We need the core of a 50 mm toy wheel with two rows of free rollers.

Datum: the wheel's mid-plane on its axis, z away from the toy. Pin planes are at z = ±6.5. In each, four 1.5 × 24 mm steel pins lie tangent at 18.5 mm from the axis; the rollers are 13 mm across and 20 long. The outer row stands at 45°, 135° and so on, the inner row at 0°, 90° and so on. A cover closes each row at its pin plane. The outer cover has four 1.94 mm pegs, 3 mm long, at radius 20 and 0°, 90° and so on. In its middle a 7.2 mm well reaches down to z = 1.6; the axle's screw has its head on the well's 1.3 mm floor, and so holds this cover too. The inner one has a 9 mm bore, and four 2.3 mm thread-forming screws at radius 20 and 45°, 135° and so on, which reach 4.6 mm in.

The axle is a hexagon of 5.5 mm across flats from z = −8.4 to 0, with a 2.3 mm screw in its end.

Loads: 0.086 N m at motor stall, 2 N of weight, 30 N from a hand. 800,000 a year.

Everything in the wheel hangs on this piece, yet it has to leave a plain two-part mould. The staggered rows allow that: each mould half reaches between the other row's shoes to the plane of its pins. The material is ABS.

A drum of 22.8 mm joins the rows and clears the rollers by 0.6 mm. Spokes 2.6 mm wide and 4.3 mm deep carry the shoes, which are cored to a 2 mm floor.

The axle enters a hexagon socket of 5.6 mm with a lead-in. At stall, with the play taken up, each corner presses square on a flat, 1.5 mm from the flat's middle, so it takes 0.086 / (6 × 0.0015) = 10 N, spread over 7 mm of length. The socket's outside, 8.8 mm at the pin plane, centres the inner cover. A floor of 1.6 mm takes the axle's screw.

The pegs get radial slots, 1.9 mm wide and 2.2 mm long, since two mouldings never shrink quite alike. On the other side the shoes have bosses, for 5.2 mm of screw depth.

CAD program (FreeCAD, mm):

```python
"""Middle hub."""

import math
import FreeCAD as App
import Part
from FreeCAD import Vector

DRAFT = 0.8
PILOT = 1.9
CLEAR = 2.6
SLOT = 0.3  # a slot for a pin or peg is this much longer than wide, as two mouldings never shrink quite alike
WHEEL_R = 25
ROW = 6.5
ROLLER_R = 6.5
ROLLER_L = 20
ROLLER_PIN = (1.5, 24)
ROLLER_AT = WHEEL_R - ROLLER_R
SHOE_R, SHOE_H, SHOE_HOLE = 24.3, 4.3, 20
SHOE_BOSS = 5.2
SHOE_FLOOR = 2
WHEEL_SOCKET = 9
HUB_R = 11.4
WHEEL_HEX, WHEEL_SEAT = 5.5, 0

Z = Vector(0, 0, 1)
QUARTERS = (0, 90, 180, 270)


def around(shape, angles=QUARTERS):
    """Copies of a shape, turned about the Z axis."""
    return [shape.rotated(Vector(), Z, a) for a in angles]


def taper(z0, z1, draft):
    return abs(z1 - z0) * math.tan(math.radians(draft))


def block(x0, x1, width, z0, z1, draft=DRAFT):
    """A block along the X axis; it narrows from z0 to z1 by the draft."""
    def outline(inset, z):
        a, b, h = x0 + inset, x1 - inset, width / 2 - inset
        return Part.makePolygon([Vector(a, -h, z), Vector(b, -h, z), Vector(b, h, z), Vector(a, h, z), Vector(a, -h, z)])

    return Part.makeLoft([outline(0, z0), outline(taper(z0, z1, draft), z1)], True, True)


def post(d, z0, z1, x=0, draft=DRAFT):
    """A boss or hole, d across at z0; it narrows toward z1 by the draft."""
    base = Vector(x, 0, z0)
    cone = Part.makeCone(d / 2, d / 2 - taper(z0, z1, draft), abs(z1 - z0), base, Vector(0, 0, z1 - z0))
    return cone.rotated(base, Z, 53)


def slot(d, z0, z1, x, longer=SLOT, draft=0.5):
    """A seat for a pin or peg, d wide, with a lead-in at z0. It is drawn out along its line from the origin."""
    way = math.copysign(0.3, z1 - z0)
    rims = [stadium(d + 0.4, longer, x, z0), stadium(d, longer, x, z0 + way), stadium(d - 2 * taper(z0, z1, draft), longer, x, z1)]
    return Part.makeLoft(rims, True, True)


def turned(profile, seam=37):
    """A solid of revolution through the points (r, z)."""
    points = [Vector(r, 0, z) for r, z in profile]
    face = Part.Face(Part.makePolygon(points + points[:1]))
    return face.rotated(Vector(), Z, seam).revolve(Vector(), Z, 360)


def stadium(width, longer, x, z):
    r, a, b = width / 2, x - longer / 2, x + longer / 2
    return Part.Wire([
        Part.LineSegment(Vector(a, -r, z), Vector(b, -r, z)).toShape(),
        Part.Arc(Vector(b, -r, z), Vector(b + r, 0, z), Vector(b, r, z)).toShape(),
        Part.LineSegment(Vector(b, r, z), Vector(a, r, z)).toShape(),
        Part.Arc(Vector(a, r, z), Vector(a - r, 0, z), Vector(a, -r, z)).toShape(),
    ])


def hexagon(flats, z):
    r = flats / 2 / math.cos(math.radians(30))
    corners = [Vector(r * math.cos(math.radians(60 * k)), r * math.sin(math.radians(60 * k)), z) for k in range(6)]
    return Part.makePolygon(corners + corners[:1])


def roller_pockets():
    """Room for four rollers between the spokes."""
    half, neck = ROLLER_L / 2 + 0.4, ROLLER_AT - 4.9
    return around(block(neck, 30, 2 * half, SHOE_H + 1, -1, 1), [45 + a for a in QUARTERS])


def spider(inside):
    """Four shoes from their pin plane up, rounded off along the tread."""
    tread = [(SHOE_R - 0.1, 0), (SHOE_R - 0.25, 1.8), (SHOE_R - 0.7, 3.4), (SHOE_R - 1.4, SHOE_H)]
    return turned([*tread, *inside], seam=45).cut(roller_pockets())


def pin_seats():
    """Half grooves for the roller pins and the dimples between the studs, at the pin plane."""
    d, length = ROLLER_PIN
    groove = Part.makeCylinder(d / 2 + 0.03, length + 0.3, Vector(ROLLER_AT, -length / 2 - 0.15, 0), Vector(0, 1, 0))
    dimple = Part.makeBox(2, 1.5, 1.6, Vector(SHOE_R - 0.7, -0.75, -0.8))
    return around(groove, [45 + a for a in QUARTERS]) + around(dimple, [q + a for q in QUARTERS for a in (-5.5, 5.5)])


def stud_notches(angles=(-11, 0, 11)):
    notch = Part.makeBox(3, 2, 3, Vector(SHOE_R - 1.7, -1, 2))
    return around(notch, [q + a for q in QUARTERS for a in angles])


def placed(shapes, place):
    return [s.transformed(place.toMatrix()) for s in shapes]


HUB_FLOOR = WHEEL_SEAT + 1.6
ROWS = [
    App.Placement(Vector(0, 0, ROW), App.Rotation(Vector(1, 0, 0), 180)),
    App.Placement(Vector(0, 0, -ROW), App.Rotation(Z, 45)),
]  # the pin planes, as seen from the middle layer

hub = turned([(HUB_R - 1.1, -ROW), (HUB_R, -ROW), (HUB_R + 0.12, 0), (HUB_R, ROW), (HUB_R - 1.1, ROW), (HUB_R - 1.2, HUB_FLOOR), (0, HUB_FLOOR), (0, WHEEL_SEAT), (HUB_R - 1.2, WHEEL_SEAT)])
spoke = block(HUB_R - 1, HUB_R + 8, 2.6, 0, SHOE_H, 1.5)
shoes = spider([(21.6, SHOE_H), (21.4, SHOE_FLOOR), (17.5, SHOE_FLOOR), (17.4, 0)])
row = shoes.fuse(around(spoke) + around(post(4.5, 0.5, SHOE_H, SHOE_HOLE)))
row = row.removeSplitter().cut(pin_seats() + stud_notches())
hub = hub.fuse([row.transformed(place.toMatrix()) for place in ROWS]).removeSplitter()

# Four slots centre the outer layer, whose pegs grip across them
hub = hub.cut(placed(around(slot(PILOT, 0, SHOE_H, SHOE_HOLE)), ROWS[0]))

# Bosses for the inner layer's screws, and a hexagon socket for the axle
bosses = placed(around(post(4.4, SHOE_H, SHOE_BOSS, SHOE_HOLE)), ROWS[1])
hub = hub.fuse(bosses + [post(WHEEL_SOCKET, WHEEL_SEAT, -ROW - 1.5)]).removeSplitter()
# Cored holes for thread-forming screws
pilots = placed(around(post(PILOT, 0, SHOE_BOSS, SHOE_HOLE, 0.5)), ROWS[1])
bottom = -ROW - 2
flats = WHEEL_HEX + 0.1
socket = Part.makeLoft([hexagon(flats, WHEEL_SEAT), hexagon(flats + 2 * taper(WHEEL_SEAT, bottom, 0.5), bottom)], True, True)
lead_in = turned([(0, -ROW - 0.4), (2.8, -ROW - 0.4), (3.6, -ROW - 1.6), (0, -ROW - 1.6)])
screw = Part.makeCylinder(CLEAR / 2, HUB_FLOOR - WHEEL_SEAT, Vector(0, 0, WHEEL_SEAT))
hub = hub.cut(pilots).cut(socket).cut(lead_in).cut(screw)

result = hub.removeSplitter()
Part.show(result)
```
